Small tools (air nozzles, guides, a mirror, a light) hang just above a moving glass surface. I need the piece between each tool and its bracket, and it must let a fitter set the tool's height by 2 mm up or down from the outer side.

Heights are from the glass. The tool's flat back has two M4 threads, 18 mm apart, at 12 mm. The bracket's flat leg, 3 mm thick and 32 mm wide, has two M4 threads, also 18 mm apart, at 38 mm; it ends at 30 mm. The faces are parallel, with 3 mm between them. The piece must stay clear of the glass at the lowest setting.

The heaviest tool weighs 0.12 kg and reaches out 72 mm. Parts passing by leave a little oil. At eight per machine we use 480 a year.

The two faces are parallel and 3 mm apart, so a flat 3 mm plate fills the space and needs no bend. It is laser-cut from 304 and tumbled; stainless needs no coating that could flake onto the glass.

The plate is 32 mm wide, like the bracket, and 43 mm high. Two round 4.5 mm holes fix the tool. Two upright slots, 4.5 × 8.5 mm, sit over the bracket's threads and give the ±2 mm. Their screws go in from the outer side, where the fitter can reach them.

The lower edge is 4 mm above the glass at the middle setting and still 2 mm at the lowest. The tool's weight makes less than 0.1 N m, so two M4 screws hold it easily by friction.

The model, in build123d:

```python
"""Tool hanger."""

from build123d import *

TOOL_W = 32
TOOL_PITCH = 18
TOOL_HOLE_Z = 12
TOOL_T = 3
TOOL_CLAMP_Z = 38
TOOL_LIFT = 2
CLEAR = {3: 3.4, 4: 4.5, 5: 5.5, 6: 6.6, 8: 9, 10: 11, 12: 13, 16: 17.5}
X = Vector(1, 0, 0)
Z = Vector(0, 0, 1)
DOWN = (Align.CENTER, Align.CENTER, Align.MAX)
CUT = Mode.SUBTRACT


def at(point, way=Z):
    """A place at point whose z axis points along way."""
    return Plane(Vector(point), z_dir=way).location


def holes(points, way, d, depth):
    """Plain holes that enter at points on a face that looks along way."""
    if points:
        with Locations(*[at(p, way) for p in points]):
            Cylinder(d / 2, depth, align=DOWN, mode=CUT)


def plate(size, t, r, middle=(0, 0), plane=Plane.XY, mode=Mode.ADD):
    """A rectangle with round corners, t thick along the plane's normal."""
    with BuildSketch(plane) as outline:
        with Locations(tuple(middle)[:2]):
            RectangleRounded(*size, r)
    extrude(outline.sketch, amount=t, mode=mode)


TOOL_HOLES = [Vector(0, s * TOOL_PITCH / 2, TOOL_HOLE_Z) for s in (-1, 1)]
TOOL_CLAMPS = [Vector(0, p.Y, TOOL_CLAMP_Z) for p in TOOL_HOLES]

low, high = TOOL_HOLE_Z - 8, TOOL_CLAMP_Z + TOOL_LIFT + 7
with BuildPart() as hanger:
    plate((TOOL_W, high - low), -TOOL_T, 2, (0, (low + high) / 2), Plane.YZ)
    holes(TOOL_HOLES, X, CLEAR[4], TOOL_T)
    with BuildSketch(Plane.YZ):
        with Locations(*[(p.Y, p.Z) for p in TOOL_CLAMPS]):
            SlotCenterToCenter(2 * TOOL_LIFT, CLEAR[4], rotation=90)
    extrude(amount=-TOOL_T, mode=CUT)

result = hanger.part
```
